The robot's head pans 60 degrees each way. One part on the neck shaft has to end that travel mechanically, a few degrees beyond, and tell a sensor where straight ahead is.

From the shaft's axis: the shaft is 30 mm in diameter with a flat at 14 mm, on the right. The part is clamped between a 33 mm spacer and a pulley. A fixed 6 mm pin reaches down 36 mm behind the axis. In front, a fixed light barrier with a 5 mm gap opens toward the axis; the gap runs from 45 mm out to its floor at 54.

The drive is limited to 2.3 N m. The cables inside the neck must never be wound up, so the stop has to hold even if the servo loses its bearings. Thirty a year.

One flat disc can do both jobs. An arc slot round the pin gives the stop: radius 36, 6.6 mm wide, 65 degrees each way. That leaves 5 degrees beyond the working range, so the drive normally never touches it. At 2.3 N m the pin presses with 2,300/36 = 64 N on the slot's end.

Opposite the slot a 10 mm wide flag reaches out to 52 mm, into the barrier, 2 mm short of its floor. The disc itself is 86 mm across: it passes 2 mm inside the barrier and leaves 3.7 mm of rim outside the slot.

The centre hole is 30.3 mm with a matching flat, which sets the flag's angle. Put on upside down, the disc would have its slot in front, and the pin would keep it from seating.

3 mm S235 is laser-cut, tumbled and zinc-plated. It is stiff enough to run true in a 5 mm gap.

CAD program (CadQuery, mm):

```python
"""Stop disc. Keyed on the shaft's flat; its slot ends the pan, and its flag passes the home sensor."""

import math

import cadquery as cq

SHEET = 3
BEARING = (30, 47, 9)
HOUSING_PCD = 72
SHAFT_FLAT = (14, 35)
DISC_D = 86
FLAG = (10, 52)
PAN_STOP = 65
DOWEL_D = 6


def arc_slot(radius, middle, swing, width):
    """A sketch of a slot round the origin, so many degrees each way from its middle."""

    def polar(r, degrees):
        angle = math.radians(degrees)
        return (r * math.cos(angle), r * math.sin(angle))

    inner, outer = radius - width / 2, radius + width / 2
    start, end = middle - swing, middle + swing
    return (
        cq.Workplane("XY")
        .moveTo(*polar(outer, start))
        .threePointArc(polar(outer, middle), polar(outer, end))
        .tangentArcPoint(polar(inner, end), relative=False)
        .threePointArc(polar(inner, middle), polar(inner, start))
        .tangentArcPoint(polar(outer, start), relative=False)
        .close()
    )


flag = (
    cq.Workplane("XY")
    .center(0, -FLAG[1] / 2)
    .rect(*FLAG)
    .extrude(SHEET)
    .edges("|Z")
    .fillet(2)
)

flat = (
    cq.Workplane("XY")
    .center(SHAFT_FLAT[0] + 0.15 + 4 / 2, 0)
    .rect(4, 14)
    .extrude(SHEET)
)

disc = (
    cq.Workplane("XY")
    .circle(DISC_D / 2)
    .extrude(SHEET)
    .union(flag)
    .cut(arc_slot(HOUSING_PCD / 2, 90, PAN_STOP, DOWEL_D + 0.6).extrude(SHEET))
    .cut(cq.Workplane("XY").circle((BEARING[0] + 0.3) / 2).extrude(SHEET))
    .union(flat)
)

result = disc
```
